Three plastic gears in a model locomotive's drive each need a fixed spindle.

- The gears have 1.35 mm bores and must turn freely, in grease.
- The spindle crosses a slot about 3 mm wide in a zinc frame. The walls beside the slot are about 2 mm and 0.8 mm thick, both with 1.2 mm through holes.
- The frame is 5.7 mm wide at the highest spindle. A weight straddles it there with about 0.2 mm to spare each side, so nothing may stand out.
- With the motor's full running torque on one axle, a gear presses on its spindle with about 8 N, some 0.8 mm from the thinner wall.
- It must not creep out in use.
- 30,000 a year.

A plain pressed pin does this without a head or clip, either of which would foul the weight. It is 5.6 mm long, just inside the frame's 5.7 mm.

The material is cold-heading steel, blackened. Heading wire gives 30,000 a year without cutting, and the knurl is rolled on. Only one end is knurled, the one in the 2 mm wall, where there is length to grip. The pin measures 1.23 mm there, over its last 1.8 mm, against a 1.2 mm hole. The plain length goes in first and is 1.19 mm at most, so that it slides through both walls. At 1.23 mm it would be 0.03 mm over the holes too, and would widen the one that the knurl must grip. The knurl starts with a taper of 0.1 mm, which leads it into its hole. Both ends taper over 0.2 mm, so the pin finds the second wall.

The gears run on the plain length, where a 1.35 mm bore keeps at least 0.16 mm of clearance for grease. With 8 N close to the thin wall, the bending moment is about 8 x 2.2 x 0.8 / 3 = 4.7 N·mm. On a 1.19 mm pin that is 28 MPa, low for steel.

The part in CadQuery (millimetres):

```python
"""Gear pin. Knurled at its upper end, where the knurl is drawn plain"""

import cadquery as cq

PRESS = 0.03  # a pressed shaft is so much over its hole, and is knurled besides
GEAR_PIN_D = 1.2
GEAR_PIN_L = 5.6
PLAIN_D = 1.19  # at most: slides through both holes, ahead of the knurl
KNURL_L = 1.8  # stays within the thick wall


def gear_pin_profile():
    r, plain, end = (GEAR_PIN_D + PRESS) / 2, PLAIN_D / 2, GEAR_PIN_L / 2
    knurl = end - KNURL_L
    return [(0, -end), (plain - 0.1, -end), (plain, 0.2 - end), (plain, knurl), (r, knurl + 0.1), (r, end - 0.2), (r - 0.1, end), (0, end)]


pin = cq.Workplane("XZ").polyline(gear_pin_profile()).close().revolve(360, (0, 0, 0), (0, 1, 0))

result = pin
```
